- Job: joins a mower's floating shell to one of the four posts that carry it. The shell comes off for service with a firm pull and no tools.
- Datum: the centre of the post's ball, z up.
- Ball: 12 mm, on a 7.8 mm neck that leans up to 21° either way.
- Shell: a floor from z -4 to -0.8 with a 22 mm hole, at the bottom of a 30 mm well.
- It must hold 27 N when someone lifts the mower by its shell, wet or dry, and still let go by hand.
- The socket must stay in the shell when the ball comes out.
- Rain mustn't run through the hole.
- Sun, frost, 160,000 a year.

Two snaps in one piece: the one round the ball must let go first, the one in the shell must not. EPDM stands weather, and at 75 Shore A it is stiff enough to carry the load on a lip.

- The lip under the ball is 3 mm high with a 10 mm mouth. The 12 mm ball has to stretch it by a fifth. I expect it to let go at about 32 N wet and 56 N dry, which is to be tested; the wet figure leaves little over 27 N.
- The mouth flares to 13.5 mm below. That guides the ball in and gives the neck room up to a lean of about 15°. At 21° the neck presses about 0.5 mm into the lip's edge. There are some 6 mm of rubber behind it, which yield that much, but the edge is to be checked for wear.
- A groove 3.2 mm wide takes the shell's floor. The bead above it is 24 mm across, 2 mm more than the hole, and the flange below is 30 mm.
- The top is closed, 2.5 mm thick over the ball, so water in the well stays out of the joint.

It is pressed, and the soft seat strips off its core.

CAD program (CadQuery, mm):

```python
"""Socket. EPDM of 75 Shore A. Its lip carries the chassis when the mower is lifted by its body, and lets the ball go at a firm pull."""

import cadquery as cq

BALL_D = 12
SOCKET_SEAT = (-4, -0.8)  # the body's floor, from the ball's centre
SOCKET_MOUTH_D, SOCKET_MOUTH_Z, SOCKET_FUNNEL_D, SOCKET_BEAD_D = 10, -3.5, 13.5, 24  # the lip under the ball, and the bead over the body's floor


(low, high), mouth, bead = SOCKET_SEAT, SOCKET_MOUTH_D / 2, SOCKET_BEAD_D / 2
socket = (
    cq.Workplane("XZ")
    .polyline([(0, 8.5), (4, 8.3), (7.5, 5), (9, 2), (bead - 1, 2), (bead, high + 0.6), (bead, high - 0.05),
               (11, high), (11, low), (15, low + 0.05), (15, low - 1.5),
               (SOCKET_FUNNEL_D / 2, low - 2.5), (mouth, SOCKET_MOUTH_Z), (mouth, 0), (0, 0)])
    .close()
    .revolve(360, (0, 0), (0, 1))
    .cut(cq.Workplane("XY").sphere(BALL_D / 2))
)

result = socket
```
